- Stiffens the seat of a drone's motor from beneath.
- Datum: motor axis, x outward along the arm.
- It lies against the underside of a 4 mm top strip, between walls whose inner faces are at y ±16.5.
- The strip has an opening for the motor's plug, which ends at x −20.5 and must stay free, and an end notch that begins at x 28.
- Four M4 × 16 screws with 9 mm washers, 0.8 mm thick, come up from below on a 30 mm circle, at 45° to the arm. The motor's threads are 8 mm deep, with the stator above.
- The shaft's end needs air over a 12 mm circle.
- Loads: 80 N of lift and 2.1 N m of torque, with vibration.
- 120 a year.

Thickness comes first. Through the 4 mm strip alone, a 16 mm screw with its washer would enter the motor 11.2 mm, past its 8 mm of thread and into the stator. Another 4 mm brings that to 7.2 mm, so I use 4 mm birch plywood, cut by laser and glued to the strip. The seat is then 8 mm thick, and the washers press on a fresh face instead of the strip.

The plate is 32.8 mm wide, 0.1 mm clear of each wall, and slides in from the arm's end. It runs from x −20 to 27, as long as the plug's opening and the end notch allow.

The screw holes are 4.5 mm, which allows for small errors between two separately cut layers. A washer reaches to y 15.1, so it lies fully on the wood. A 12 mm hole in the middle keeps the shaft's end open to the air.

The part in CadQuery (millimetres):

```python
"""Motor doubler."""

import cadquery as cq

PLY = 4
PLAY = 0.2  # between the walls, both sides together
MOTOR_AT = 580
ARM_OUT = 41
ARM_IN = ARM_OUT - 2 * PLY  # between the sides
DOUBLER_FROM, DOUBLER_TO = 560, 607
MOTOR_PCD = 30

motor_holes = (
    cq.Workplane("XY")
    .circle(6)  # air under the shaft's end
    .polarArray(MOTOR_PCD / 2, 45, 360, 4)
    .circle(4.5 / 2)  # M4 clearance
    .extrude(PLY)
)

# second layer of the motor seat
doubler = (
    cq.Workplane("XY")
    .box(DOUBLER_TO - DOUBLER_FROM, ARM_IN - PLAY, PLY, centered=(False, True, False))
    .edges("|Z")
    .fillet(1)
    .translate((DOUBLER_FROM - MOTOR_AT, 0, 0))
    .cut(motor_holes)
)

result = doubler
```
